- Takes the charging current of a robot mower from a sprung finger of its station: 28 V, 7 A.
- Datum: the face of a plastic boss, z = 0, with its screw axis at x = 0; forward positive.
- The boss is 8.6 mm across and takes one 4.2 mm screw from below.
- The finger comes from behind through a window that opens below z -14. It touches at z -28 with about 5 N, and may be several millimetres off to the side.
- A second contact stands 48 mm away and must stay well clear.
- The contact surface must not come further back than x -14.
- A lead is attached at the front end.
- Rain, grass sap, thousands of dockings. 24,000 a year.

The finger meets an upright face, but the screw needs a level one, so the part is an angle bent from one strip. Phosphor bronze carries current and stays springy; nickel plating keeps rain and sap from tarnishing it. It is stamped and bent 1 mm thick.

The upright leg stands 13 mm behind the screw and hangs down 44 mm, so it covers the touching point with 16 mm to spare below. It is 18 mm wide: 9 mm either way for a finger that comes in off centre, and still 30 mm of air to its neighbour.

At 5 N and 28 mm, the leg bends with 140 N mm. That is 140 / 3 = 47 MPa, and it gives way by less than half a millimetre. The 18 mm² section barely warms at 7 A.

The bend has a 3 mm inside radius, so the bronze doesn't crack. The level leg runs 8 mm ahead of the screw, for the lead.

The part in CadQuery (millimetres):

```python
"""Charging contact. An angle that hangs in the fender's tail window; its top face is z = 0."""

import cadquery as cq

CLEAR_D = 4.6

width, thickness, ahead, behind, drop, radius = 18, 1, 8, 13, 44, 3

t, r = thickness, radius

part = (
    cq.Workplane("XZ")
    .moveTo(ahead, 0)
    .hLineTo(r + t - behind)
    .tangentArcPoint((-behind, -r - t), relative=False)
    .vLineTo(-drop)
    .hLineTo(t - behind)
    .vLineTo(-r - t)
    .tangentArcPoint((r + t - behind, -t), relative=False)
    .hLineTo(ahead)
    .close()
    .extrude(width / 2, both=True)
    .faces(">Z")
    .workplane(origin=(0, 0, 0))
    .hole(CLEAR_D)
)

result = part
```
